Please design the hub that carries a magnetic ring on the rear end of a wrist joint's cable tube. The joint's output angle is read from this ring, so it must neither slip nor need setting. 900 pieces a year.

The tube is 11.99 mm outside and 10 mm inside. Its end face is the datum, z pointing away from the tube. A notch in the tube's wall, 1.54 mm wide and open at the end, is there for a 1.5 mm pin centred at z = −1.3. The ring is 30 mm across, with a 14 mm bore, 1.5 mm thick; its magnetised face must lie at z = −4.5, facing down the tube.

Beyond the tube a ball bearing, 12 × 18 × 4 mm, fixed in a stand from z = 1.7 to 5.7, steadies the whole. From z = −2 on, the stand leaves a 21.2 mm hole round the hub, which narrows to 16.4 mm over the last 0.8 mm before the bearing. A 9.9 mm plastic liner passes through and is flared over the far end. The output turns at 30 rpm at most.

The ring's face has to come out right by itself, so the hub gets a socket 4.5 mm deep whose floor stops on the tube's end. Push it home and the ring lies at z = −4.5.

I turn it from stainless 303, which cuts well and is practically non-magnetic, so it doesn't draw the ring's field aside. Ring seat, socket and bearing neck are turned to run true to one another.

The ring is bonded on a 13.97 mm seat against a rim 18.4 mm across. That rim clears the stand's hole by more than 1 mm and is thick enough to hold the pin, which enters the tube's notch. Retaining compound takes up the 0.03 mm in the socket. A set screw would push the thin tube out of round.

Beyond the tube the hub narrows to an 11.98 mm neck that slides in the bearing. Its shoulder stays 0.3 mm short, so the bearing steadies the tube without loading it endways. The 10 mm bore carries on for the liner.

The part in CadQuery (millimetres):

```python
"""Small output hub. The tube's end face, the brief's datum, lies at z = 79.5 here; z points the same way."""

import cadquery as cq

PIN_GRIP = 0.02  # interference of a pressed dowel
REGISTER = 0.01  # play on a diameter that centres the gear or a bearing; twice that at this hub's neck
RING_H, RING_T = 4.9, 1.5  # encoder ring with the hub's rim behind it, the ring alone
HUB_WALL, HUB_PILOT, HUB_PLAY = 3.2, 1, 0.03  # a ring's hub: its wall, the wall inside the ring, and the adhesive gap on a diameter
HUB_SOCKET = 4.5  # the output's hub sits on the tube's end by the floor of its socket
HUB_PIN_D = 1.5
HUB_PIN_L = 4
HUB_PIN_Z = 3.2
TUBE_BEARING_W = 4  # width of the bearing 6701

tube = 12
code_z = 75
steady_z = code_z + RING_H + 1.3  # the cable tube's bearing
guard_z = steady_z + TUBE_BEARING_W
tube_top = code_z + HUB_SOCKET

# Its neck runs in the bearing in the stand.
r, low, top = tube / 2, code_z, guard_z
rim, pilot = r + HUB_WALL, r + HUB_PILOT - HUB_PLAY / 2
seat, neck, shoulder = r + (HUB_PLAY - REGISTER) / 2, r - REGISTER, steady_z - 0.3
outer = [
    (pilot - 0.3, low), (pilot, low + 0.3), (pilot, low + RING_T), (rim, low + RING_T),
    (rim, low + RING_H), (pilot, low + RING_H), (pilot, shoulder), (neck, shoulder),
    (neck, top - 0.3), (neck - 0.3, top),
]
inner = [(seat + 0.3, low), (seat, low + 0.3), (seat, tube_top), (r - 1, tube_top), (r - 1, top)]

hub = (
    cq.Workplane("XZ")
    .polyline(outer + inner[::-1])
    .close()
    .revolve(360, (0, 0, 0), (0, 1, 0))
)
pin = (
    cq.Workplane("XZ", origin=(0, rim, code_z + HUB_PIN_Z))
    .circle((HUB_PIN_D - PIN_GRIP) / 2)
    .extrude(HUB_PIN_L)
)

result = hub.cut(pin)
```
